A flipper arm's rubber belt is driven from inside by this toothed wheel. The belt has cogs every 63.5 mm, each 22 mm wide and 15 mm high, 26 mm long at the foot and 16 mm at the tip; its cords lie 11 mm outside its inner face. At 8.3 rpm it must run at 7.9 m/min, to match the machine's main tracks.

The wheel sits on a steel hub of 79.7 mm diameter that can be welded. A plastic drum on each side, 37 mm wide and held by four M12 bolts on a 150 mm circle, helps to carry the belt, which is 160 mm wide. Torque is 535 N m, 870 at peak. Mud gets in with the belt. The yearly need is 120.

Speed sets the number of pockets: 7.9 m/min at 8.3 rpm is 0.95 m a turn, and that is 15 cogs of 63.5 mm. The cords then run at a radius of about 151 mm, so the rim is 140 mm in radius.

The pockets are cut 17 mm deep, 2 mm more than the cogs, and leave about 3 to 4 mm on each side, so that mud doesn't lift the belt. A 25 mm plate is wider than the 22 mm cogs and bears on their whole face. Peak pull is 870 / 0.151 = 5.8 kN; even on a single tooth, about 31 mm thick at its root, that bends it with only some 20 MPa. Plain S355 is enough, and it welds to the hub.

Everything is one flat outline, so the laser cuts pockets, 80 mm bore and bolt holes together. Four 42 mm holes take out about 1.1 kg.

The part in FreeCAD (millimetres):

```python
"""Belt sprocket. Its pockets take the cogs of the belt."""

import math

import FreeCAD as App
import Part
from FreeCAD import Vector

THICK_PLATE = 25
BELT = dict(root=140, cog=(26, 16, 22, 15))
ARM_SPROCKET = dict(pockets=15, hub=80, circle=150, bolts=4)
CLEAR = {3: 3.4, 4: 4.5, 6: 6.6, 8: 9, 10: 11, 12: 13.5, 16: 17.5, 20: 20.5}


def polar(r, angle):
    return Vector(r * math.cos(math.radians(angle)), r * math.sin(math.radians(angle)), 0)


def ring_of(circle, count):
    """Points on a bolt circle, half a step off the X axis."""
    return [polar(circle / 2, (k + 0.5) * 360 / count) for k in range(count)]


foot, tip, _, high = BELT["cog"]
root = BELT["root"]
pockets = ARM_SPROCKET["pockets"]
bolts = ARM_SPROCKET["bolts"]

sprocket = Part.makeCylinder(root, THICK_PLATE)

outline = Part.makePolygon([
    Vector(root + 2, -foot / 2 - 4, 0),
    Vector(root + 2, foot / 2 + 4, 0),
    Vector(root - high - 2, tip / 2 + 2, 0),
    Vector(root - high - 2, -tip / 2 - 2, 0),
    Vector(root + 2, -foot / 2 - 4, 0),
])
pocket = Part.Face(outline).extrude(Vector(0, 0, THICK_PLATE))
cuts = [pocket.rotated(Vector(0, 0, 0), Vector(0, 0, 1), k * 360 / pockets) for k in range(pockets)]

cuts.append(Part.makeCylinder(ARM_SPROCKET["hub"] / 2, THICK_PLATE))
for k in range(bolts):
    cuts.append(Part.makeCylinder(21, THICK_PLATE, polar(0.6 * root, k * 360 / bolts)))
for point in ring_of(ARM_SPROCKET["circle"], bolts):
    cuts.append(Part.makeCylinder(CLEAR[12] / 2, THICK_PLATE, point))

result = sprocket.cut(cuts).removeSplitter()
Part.show(result)
```
